Background: two uprights, left and right, carry a delivery robot's trays, screen and head. 400 a year.

Requirements (mm; heights above the chassis plate, M6 throughout):
- A neck plate rests on top at 756, with screws 18 ahead of and behind the centre, 9 inboard.
- On the outer flank, 15 outboard of the centre, pairs 36 apart: foot at 24 and 88; tray frames at 212, 402, 592 and 736.
- The screen's carrier in front and the covers behind seat 60 apart, on the centre line. Carrier: 243 and 725. Covers: 102, 192, 277, 367, 467, 557 and 682.
- Loaded trays bend it backward with 40 Nm at the foot.
- Trays must come out level without adjustment.
- One item should serve both sides.

Fifteen heights of tapped holes make this a part about threads rather than strength. It is sawn to 756 mm from a 30 x 60 mm hollow aluminium extrusion, and one jig guides all its holes, so the trays' levels come from the jig.

The inner flank and the middle of the outer one are 3 mm thick. Where screws enter, at front, back and in two bands along the outer flank, the wall is 9 mm, which gives M6 one and a half diameters of thread. Two ports run the full length inside and are tapped 16 mm deep at the top for the neck plate.

Front and back have the same holes. Turned half round, the left upright becomes the right one, at the price of nine unused threads.

Strength is ample: even a plain 3 mm tube of this size has 7,500 mm³, so 40 Nm gives about 5 MPa.

The part in FreeCAD (millimetres):

```python
"""Upright."""

import math

import FreeCAD as App
import Part
from FreeCAD import Vector

SIDES = (1, -1)
TAP_DRILL = {3: 2.5, 4: 3.3, 5: 4.2, 6: 5, 8: 6.8}
SKIN = 3
TOWER_TOP = 1000
SPINE_Y = -92
HATCH_Z = (385, 560, 750)
HATCH_SCREWS = 90
SCREEN_Z = 722
TRAY_Z = (460, 650, 840, 984)
FRAME_TUBE = 20
TOP_Z = 232
TOP_T = 6
PLATE_TOP = TOP_Z + TOP_T
PROFILE = 30
PROFILE_WALL = 3
PROFILE_PAD = 9
UPRIGHT_Y = SPINE_Y - SKIN - PROFILE
BOLT_PITCH, PORT_X, PORT_D = 36, -9, 11
BOLTS_Y = (UPRIGHT_Y - BOLT_PITCH / 2, UPRIGHT_Y + BOLT_PITCH / 2)
PORTS = [(PORT_X, y - UPRIGHT_Y) for y in BOLTS_Y]
NECK_PLATE_T = 6
END_TAP = 16
UPRIGHT_L = TOWER_TOP - NECK_PLATE_T - PLATE_TOP
FRAME_Z = [z - FRAME_TUBE / 2 for z in TRAY_Z]
FOOT_BOLTS_Z = (262, 326)
BACK_SCREW_Z = 920
HATCH_SCREWS_Z = [z + side * HATCH_SCREWS / 2 for z in HATCH_Z for side in SIDES]
MOUNT_BOLTS = 482
MOUNT_BOLTS_Z = (SCREEN_Z - MOUNT_BOLTS / 2, SCREEN_Z + MOUNT_BOLTS / 2)
FLANK_HOLES_Z, FACE_HOLES_Z = [*FOOT_BOLTS_Z, *FRAME_Z], [*MOUNT_BOLTS_Z, BACK_SCREW_Z, *HATCH_SCREWS_Z]


def profile_cavity():
    """The hollow of the profile, which leaves a round boss about each port."""
    room = PROFILE - 2 * PROFILE_WALL
    pad_x = -room / 2 + PROFILE - PROFILE_WALL - PROFILE_PAD
    pad_y = PROFILE - PROFILE_PAD
    waist = (BOLT_PITCH - PORT_D - PROFILE_WALL) / 2
    port_y, port_r = BOLT_PITCH / 2, PORT_D / 2
    meet_x = PORT_X + math.sqrt(port_r**2 - (pad_y - port_y) ** 2)
    r = 2
    bend = r * (1 - math.sqrt(0.5))

    # Two points make a line, three an arc
    half = [
        [(-room / 2, port_y - port_r), (PORT_X, port_y - port_r)],
        [(PORT_X, port_y - port_r), (PORT_X + port_r, port_y), (meet_x, pad_y)],
        [(meet_x, pad_y), (pad_x - r, pad_y)],
        [(pad_x - r, pad_y), (pad_x - bend, pad_y - bend), (pad_x, pad_y - r)],
        [(pad_x, pad_y - r), (pad_x, waist)],
        [(pad_x, waist), (room / 2 - r, waist)],
        [(room / 2 - r, waist), (room / 2 - bend, waist - bend), (room / 2, waist - r)],
    ]
    lower = [[(x, -y) for x, y in points] for points in half]
    upper = [points[::-1] for points in half[::-1]]
    right = [lower[-1][-1], upper[0][0]]
    left = [upper[-1][-1], lower[0][0]]

    edges = []
    for points in [*lower, right, *upper, left]:
        curve = Part.Arc if len(points) == 3 else Part.LineSegment
        edges.append(curve(*[Vector(x, y, 0) for x, y in points]).toShape())
    return Part.Face(Part.Wire(edges))


def upright_holes():
    """The tapped holes along an upright. Front and back are alike, so that it serves both sides."""
    flank = [(Vector(PROFILE / 2, y - UPRIGHT_Y, z - PLATE_TOP), Vector(1, 0, 0)) for z in FLANK_HOLES_Z for y in BOLTS_Y]
    return flank + [(Vector(0, side * PROFILE, z - PLATE_TOP), Vector(0, side, 0)) for z in FACE_HOLES_Z for side in SIDES]


post = Part.makeBox(PROFILE, 2 * PROFILE, UPRIGHT_L, Vector(-PROFILE / 2, -PROFILE, 0))
post = post.makeFillet(2, [e for e in post.Edges if abs(e.Length - UPRIGHT_L) < 1e-6])
post = post.cut(profile_cavity().extrude(Vector(0, 0, UPRIGHT_L)))
post = post.cut([Part.makeCylinder(TAP_DRILL[6] / 2, UPRIGHT_L + 2, Vector(x, y, -1)) for x, y in PORTS])
post = post.cut([Part.makeCylinder(6 / 2, 2 * END_TAP, Vector(x, y, UPRIGHT_L - END_TAP)) for x, y in PORTS])

depth = PROFILE_PAD + 2
post = post.cut([Part.makeCylinder(3, 2 * depth, point - way * depth, way) for point, way in upright_holes()])

result = post
Part.show(result)
```
